If the controls fail, this piece must stop an AGV's steering before the cables tear. It sits on the face of the turning ring, 6 mm from a fixed plate.

Radii are from the steering axis and angles from the piece's middle, with the steering straight ahead. The ring offers M5 threads at ±6° and 6 mm dowels of unhardened steel at ±10°, all on radius 144 mm. On the plate, at ±161.5° and the same radius, stand stop pins with heads 24 mm across and 5.5 mm high, chamfered 0.3 mm. Steering must end on them at ±144°.

Switch plungers, 8 mm across, their tips rounded to a radius of 3.5 mm, stand 3 mm proud of the plate at ±153° on radius 148.5 mm. They trip after 1 mm and should do so near ±140°. Mounting screws, 5 mm proud, reach out to radius 134 mm.

The stop force is 6.25 kN at peak steering torque. 200 a year.

The gap is 6 mm, so the dog is 5 mm thick and clears the plate by 1 mm. It is an arc from radius 136.5 to 151.5 mm: outside the mounting screws, and wide enough to meet the middle of each plunger.

Each end is hollowed to the pin head's radius, about a point 17.5° from the middle, which puts contact at 161.5 − 17.5 = 144°. A flat end would touch along a line; the hollow spreads 6.25 kN over about 15 × 2.7 mm, or 154 MPa.

A 30° ramp, 1.5 mm high, leads each plunger onto the face, which presses it in by 2 mm. The ramp starts 2.5 mm above the plate, 0.5 mm below the plunger's top, and the rounded tip makes up the difference.

Two sunk M5 screws only hold the dog down. The first dowel fits closely and takes the blow at about 220 MPa in shear. Unhardened steel can yield below 200 MPa, so I ask the ring's designer to fit through-hardened dowels of the same size, 6 x 12 mm, ISO 8734 type A, in both places, and the stop must not be built without them. Those yield in shear only above 600 MPa, and suit the same holes. The second hole is 0.3 mm larger, so it never fights the first but backs it up in a hard hit. I mill it from C45 flat bar in two set-ups.

CAD program (CadQuery, mm):

```python
"""Steering dog. Its ramps press the limit switches; its hollow ends cradle the stop pins, and dowels take the blow."""

import math
import cadquery as cq

FIT = 0.04  # play between hollow and pin head, on the radius
CLEAR = {5: 5.5, 6: 6.6, 8: 9, 10: 11}  # clearance holes
SINK = {5: 11.2, 6: 13.44}  # countersinks for ISO 10642
SMALL_DOWEL = (6, 12)  # diameter, length; through-hardened, ISO 8734 type A
DOG_IN, DOG_OUT, DOG_T = 136.5, 151.5, 5  # from the steering axis
DOG_SPAN, DOG_SCREW, DOG_DOWEL = 17.5, 6, 10  # degrees from its middle: to the stop pin that it meets, to its screws, to its dowels
DOG_BORES = (SMALL_DOWEL[0], SMALL_DOWEL[0] + 0.3)  # the first dowel locates it; the second has play, and backs the first in a hard blow
DOG_RAMP = (30, 1.5)  # slope, height
STOP_R = (DOG_IN + DOG_OUT) / 2
STOP_HEAD_D = 24


def polar(radius, degrees):
    return radius * math.cos(math.radians(degrees)), radius * math.sin(math.radians(degrees))


def from_front(radius, angles):
    return [polar(radius, angle - 90) for angle in angles]


UNDER = cq.Plane(origin=(0, 0, 0), xDir=(-1, 0, 0), normal=(0, 0, -1))  # for holes that go up; x is mirrored


def under(points):
    return [(-x, y) for x, y in points]


DOG_HOLES, DOG_PINS, DOG_ENDS = (from_front(STOP_R, (angle, -angle)) for angle in (DOG_SCREW, DOG_DOWEL, DOG_SPAN))
DOG_HOLLOW = STOP_HEAD_D / 2 + FIT


def dog_outline():
    outer = from_front(DOG_OUT, (-DOG_SPAN, 0, DOG_SPAN))
    inner = from_front(DOG_IN, (DOG_SPAN, 0, -DOG_SPAN))
    return (
        cq.Workplane("XY")
        .moveTo(*outer[0])
        .threePointArc(outer[1], outer[2])
        .lineTo(*inner[0])
        .threePointArc(inner[1], inner[2])
        .close()
    )


slope, height = DOG_RAMP
dog = dog_outline().extrude(DOG_T).pushPoints(DOG_ENDS).circle(DOG_HOLLOW).cutThruAll()
for x, y in DOG_ENDS:
    ramp = cq.Solid.makeCone(
        DOG_HOLLOW,
        DOG_HOLLOW + height / math.tan(math.radians(slope)),
        height,
        pnt=cq.Vector(x, y, DOG_T - height),
    )
    dog = dog.cut(cq.Workplane(obj=ramp))
dog = (
    dog.copyWorkplane(cq.Workplane("XY", origin=(0, 0, DOG_T)))
    .pushPoints(DOG_HOLES)
    .cskHole(CLEAR[5], SINK[5], 90)
)
for d, pin in zip(DOG_BORES, DOG_PINS):
    dog = dog.copyWorkplane(cq.Workplane(UNDER)).pushPoints(under([pin])).cskHole(d, d + 2 * 0.3, 90)

result = dog
```
